This pipe carries all the water of a fire-fighting robot from its hose inlets to its cannon. The datum is the rear face of the cannon's cast aluminium riser; distances run rearward.

- The riser has a socket 84 mm across and 8 mm deep, and a 76 mm waterway. This joint is permanent.
- At the rear a flange ring screws on with M88 × 2. Its rear face lies at 524 mm. Ahead of its thread an O-ring seals on the pipe's outside.
- The pipe is pushed rearward through plates with holes of 97 mm or more. A collar at 465 mm carries it.
- A spray head, M14 × 1.5, points up at 164 mm.
- 40 L/s; 12 bar under test.
- Dragged hoses can pull sideways with 1.5 kN at 874 mm.
- 120 a year.

The hoses load this pipe more than the pressure does. Away from the front weld, its weakest section is the relief beside the rear thread, 85 mm outside and 76 mm inside. There 1.5 kN × 365 mm = 550 N m gives 25 MPa, and the test pressure adds about 5 MPa. In the full wall of 7 mm the pressure alone makes 6.5 MPa.

The weld at the riser is the weakest place, as its heat softens hardened 6061 to a yield near 100 MPa. About half of the bending at the collar, 1.5 kN × 409 mm / 2 = 310 N m, reaches it. On a weld 3 mm deep that gives 17 MPa, and the test pressure adds 8 MPa. It holds if it is fused right down to the spigot.

It is turned from 6061 tube, which can be TIG-welded to the cast riser. A spigot of 83.8 mm, 7 mm long, centres it in the socket, and the 76 mm bore continues the waterway without a step.

The outside is 90 mm, more than the thread's 88 mm. The rear end therefore passes plates and O-ring without cutting them, and the seal sits on plain pipe ahead of the thread. The pipe ends at 521 mm, inside the ring. A tapped hole through the 7 mm wall takes the spray head.

CAD program (FreeCAD, mm):

```python
"""Feed pipe; z runs rearward from the riser's rear face, and -y is up."""

import FreeCAD as App
import Part
from FreeCAD import Vector

LEAD_IN = 0.5

PAN_Y = -184
WATER_D = 76
SOCKET_D = 84
SOCKET_L = 8
RISER_TAIL = 90
FEED_D, FEED_END_Y, FEED_THREAD_D, FEED_THREAD_L = 90, 427, 88, 14
FEED_L = FEED_END_Y - PAN_Y - RISER_TAIL
TAPPING_D = 14
TAPPING_L = 7
SPRAY_Y = 70


def half(*points):
    """Half the section of a round piece, from (diameter, z) points; a third number chamfers that corner."""
    spots, line = [Vector(p[0] / 2, 0, p[1]) for p in points], []
    for k, p in enumerate(points):
        beside = (spots[k - 1], spots[(k + 1) % len(spots)])
        line += [spots[k] + (q - spots[k]).normalize() * p[2] for q in beside] if len(p) > 2 else [spots[k]]
    return Part.Face(Part.makePolygon(line + line[:1]))


end, thread = FEED_L, FEED_L - FEED_THREAD_L
tube = half((WATER_D, 1 - SOCKET_L), (SOCKET_D - 0.2, 1 - SOCKET_L, LEAD_IN), (SOCKET_D - 0.2, 0), (FEED_D, 0), (FEED_D, thread, 0.8), (FEED_THREAD_D - 3, thread),
            (FEED_THREAD_D - 3, thread + 4), (FEED_THREAD_D, thread + 4), (FEED_THREAD_D, end, 1.5), (WATER_D, end)).revolve(Vector(0, 0, 0), Vector(0, 0, 1), 360)

# The spray tapping, from just outside the pipe into its bore
SPRAY_TAPPING = Vector(0, -(FEED_D + TAPPING_L) / 2, SPRAY_Y - PAN_Y - RISER_TAIL)
tube = tube.cut(Part.makeCylinder(TAPPING_D / 2, 2 * TAPPING_L, SPRAY_TAPPING, Vector(0, 1, 0)))

result = tube
Part.show(result)
```
